A pallet lift carries 1,550 kg on three cross-bars, and two long side members take the bars' ends and hang from brackets on their outer faces. Measured along the member from the first bracket, the second is at 1,642 mm, the bars meet the inner face at 354, 774 and 1,194 mm with 2.5 kN each, and two end members, 60 mm wide and up to 140 mm high, meet it at -46 and 1,644 mm. There is room from -100 mm, at a limit switch, to 1,691 mm, at a turning shaft; sideways, roller axles and lifting chains leave 127 mm, and 80 members are needed a year.

This is a beam on two supports with three loads. The first bracket carries 4.0 kN, and the moment peaks at the middle bar: 4,017 N x 774 mm - 2,533 N x 420 mm = 2.05 kN m.

A hollow section suits it: it is straight, closed against dust, and has flat faces to weld brackets and bars to. I stand a 60 x 140 x 4 mm tube on edge. Its section modulus is about 51,000 mm³, so the stress is near 40 MPa and the sag under 1 mm. That stiffness keeps the three bars level under the pallet. The height also gives the end members 124 mm of flat wall to weld to; above and below that the tubes' 8 mm corners curve away, and the weld has to fill the gap. The 60 mm of width leaves air to both axles and chains.

The length is 1,764 mm. It reaches past both end members and stops short of the turning shaft, with space for a thin closing cap at each end. Mild steel is ample. The piece is one tube sawn square, with no holes; everything is welded on before painting.

The part in CadQuery (millimetres):

```python
"""Lift side. x = 0 is its sawn end, 83 mm before the middle of the first bracket; y and z are measured from the tube's axis."""

import cadquery as cq

T3 = 3.04
LIFT_BEAM = (60, 140, 4)
LIFT_ENDS = (155, 1925)


def tube(section, length):
    """A hollow section along x."""
    w, h, wall = section
    outer = cq.Workplane("YZ").rect(w, h).extrude(length).edges("|X").fillet(2 * wall)
    inner = cq.Workplane("YZ").rect(w - 2 * wall, h - 2 * wall).extrude(length).edges("|X").fillet(wall)
    return outer.cut(inner)


def make_lift_side():
    return tube(LIFT_BEAM, LIFT_ENDS[1] - LIFT_ENDS[0] - 2 * T3)


result = make_lift_side()
```
